The upright nose of a robot's cover is 1.5 mm painted steel, 330 mm wide, and dents when someone leans on it. Add a stiffener behind it that takes a 200 N push at mid-width on its own, supported at the nose's two ends.

Only a narrow band is free. Heights are from the floor, depths from the nose's inner face. A 2 mm thick camera pane, 74 mm wide and centred, is bonded to that face and reaches up to 173 mm. A lamp cover begins at 174 mm. Behind it, a lamp board sends three plugs straight down through the band, 11.5 mm deep, at 130 mm to one side and at 60 and 130 mm to the other; allow 14 mm for each. Two covers per robot make 200 pieces a year.

A push of 200 N in the middle of a 328 mm span bends the stiffener with 16.4 N m. Laid flat behind the nose, a strip works on edge against the push, so thin sheet is enough: 30 mm deep and 2 mm thick. It sits at 171 to 173 mm height, 1 mm below the lamp cover.

That level overlaps the top of the camera pane, so the front edge has a notch 76 mm wide and 2.5 mm deep. At the notch 27.5 mm of depth is left and the stress is 65 MPa, the highest in the part. The three 14 mm plug holes lie in the strip's body, with steel in front and behind; at the one nearest the middle it is about 55 MPa.

The material is DC01, like the skin it is welded to. The outline, notch and holes come from one laser cut, with no folding.

The model, in CadQuery:

```python
"""Upper nose rib. Welded behind the nose, between window and light; the light's plugs pass through it.

Its underside is drawn on z = 0, which lies 171 mm above the floor; the nose's inner face is y = 0, and depth runs toward -y."""

import cadquery as cq

HALF_W = 332
PLAN = [(HALF_W, 335), (297, 388), (165, 444)]  # corners of an end cover from above
NOSE_X = PLAN[2][0]
DIFFUSER_T = 3
LIGHT_SPACER = 10
WINDOW = (54, 34)
WINDOW_T = 2
PANE = (WINDOW[0] + 20, WINDOW[1] + 8)
NOSE_RIB_W = 30
UPPER_RIB_T = 2
RIB_HOLE = 14

LONG_PLUGS = (-130, -60, 130)

pane_notch = cq.Workplane("XY").rect(PANE[0] + 2, 2 * WINDOW_T + 1).extrude(UPPER_RIB_T)

rib = (
    cq.Workplane("XY")
    .center(0, -NOSE_RIB_W / 2)
    .rect(2 * (NOSE_X - 1), NOSE_RIB_W)
    .extrude(UPPER_RIB_T)
    .cut(pane_notch)
    .faces(">Z")
    .workplane(origin=(0, 0, 0))
    .pushPoints([(-x, -DIFFUSER_T - LIGHT_SPACER + 1.5) for x in LONG_PLUGS])
    .hole(RIB_HOLE)
)

result = rib
```
